Each of a stator's 24 teeth carries one coil, 36,000 a year in all. The motor's speed at 16 V sets ten turns.

Work from the stator's axis and from the foot of its core, height 0. The core is 14.7 mm high bare, and up to 15 with its bonding varnish. A tooth is 1.8 mm wide with a 0.12 mm epoxy coat, has parallel flanks from radius 15.3 to 20.7 mm, and repeats every 15°, with the same coil on each neighbour. Wire enters through a 1.4 mm slot opening.

Above the core the rotor turns: its plate is at 18.6 mm, with walls at radii 15 and 20.35. Below, other wiring lies from 2.5 mm under the core. Both ends of the coil must come out at the foot, where they are linked. Current is 5.3 A amplitude continuously and 9.9 A in short peaks. Varnish fixes everything afterwards.

Ten turns in a narrow wedge decide the wire: 0.55 mm enamelled copper, laid at 0.6 mm pitch. At 5.3 A amplitude that is 3.75 A effective over 0.24 mm², or 16 A/mm². This is high, so the coil is wound tight on the tooth to pass its heat into the core.

Seven turns lie on the tooth, from radius 15.9 to 19.5 mm. The other three go on top, starting at 17.7 mm. Close to the root the slot is too narrow, and a second layer at 15.9 would run into the neighbour's.

Both layers are wound from the root outward, so no turn has to squeeze past the one before. Between them the wire runs back across the top of the core, and the second layer rides over it. The coil then reaches 17.0 mm on the bare height and 17.3 with the varnish, at least 1.3 below the rotor's plate. Start and finish both end at the foot. Corners are bent to 0.8 mm radius.

CAD program (OpenSCAD, mm):

```openscad
// Stator coil.

$fn = 96;

SHEET_T = 0.35;
SHEETS = 42;  // 15 high with their coats and bonding varnish
STACK_L = SHEETS * SHEET_T;
TOOTH_W = 1.8;
TOOTH_ROOT = 15.3;
WIRE_D = 0.55;
WIRE_PITCH = 0.6;  // the pitch includes the enamel
WIRE_BEND_R = 0.8;
SLOT_COAT = 0.12;
END_TURN = 0.8;  // wire's centre beyond the stack
TURNS = [for (k = [0:6]) [k, 0], for (k = [3:5]) [k, 1]];  // place along the tooth, layer
COIL_FINISH = [6, 1];

WIRE_SIDES = $fn / 2;
BEND_STEPS = $fn / 6;

function unit(v) = v / norm(v);

// Centre of the wire in a turn: along the tooth, beside it, and beyond the ends of the stack.
function wire_place(turn) =
    let (lift = SLOT_COAT + WIRE_D / 2)
    [TOOTH_ROOT + (turn[0] + 1) * WIRE_PITCH,
     TOOTH_W / 2 + lift + turn[1] * WIRE_PITCH,
     END_TURN + turn[1] * WIRE_PITCH];

// Corners of the wire's centre line, from start to finish. It steps to the next turn along one flank,
// and runs back for the second layer across the top of the stack, where that layer then rides over it.
function coil_corners() =
    let (
        places = concat(TURNS, [COIL_FINISH]),
        corners = [
            for (i = [0:len(TURNS) - 1])
                let (
                    layer = places[i][1],
                    next_layer = places[i + 1][1],
                    here = wire_place(places[i]),
                    next = wire_place(places[i + 1]),
                    top = STACK_L + next[2] + layer * WIRE_PITCH,
                    step = (1 + next_layer - layer) * WIRE_PITCH
                )
                each [
                    [here[0], here[1], -here[2]],
                    [here[0], here[1], top],
                    [next[0] - step, -next[1], top],
                    [next[0], -next[1], -next[2]]
                ]
        ],
        last = len(corners) - 1
    )
    [for (i = [0:last])
        i == 0 || i == last ? [corners[i][0], corners[i][1], 0] : corners[i]];

// Points of the arc that rounds corner b between a and c, each with the wire's direction there.
function bend(a, b, c, r) =
    let (
        along = unit(b - a),
        out = unit(c - b),
        turn = acos(along * out),
        inward = unit(out - (along * out) * along),
        start = b - r * tan(turn / 2) * along
    )
    [for (k = [0:BEND_STEPS])
        let (s = turn * k / BEND_STEPS)
        [start + r * (sin(s) * along + (1 - cos(s)) * inward),
         cos(s) * along + sin(s) * inward]];

// Circle of points around the wire, counted from its +x side.
function ring(centre, direction, r) =
    let (
        u = unit([1, 0, 0] - direction[0] * direction),
        v = cross(direction, u)
    )
    [for (j = [0:WIRE_SIDES - 1])
        let (a = 360 * j / WIRE_SIDES)
        centre + r * (cos(a) * u + sin(a) * v)];

module wire(corners, d, bend_r) {
    last = len(corners) - 1;
    path = [
        [corners[0], unit(corners[1] - corners[0])],
        for (i = [1:last - 1])
            each bend(corners[i - 1], corners[i], corners[i + 1], bend_r),
        [corners[last], unit(corners[last] - corners[last - 1])]
    ];
    n = WIRE_SIDES;
    end = (len(path) - 1) * n;

    polyhedron(
        points = [for (p = path) each ring(p[0], p[1], d / 2)],
        faces = [
            [for (j = [0:n - 1]) j],
            for (i = [0:len(path) - 2], j = [0:n - 1])
                let (
                    p = i * n + j,
                    q = i * n + (j + 1) % n
                )
                each [[p, p + n, q + n], [p, q + n, q]],
            [for (j = [n - 1:-1:0]) end + j]
        ],
        convexity = 20
    );
}

wire(coil_corners(), WIRE_D, WIRE_BEND_R);
```
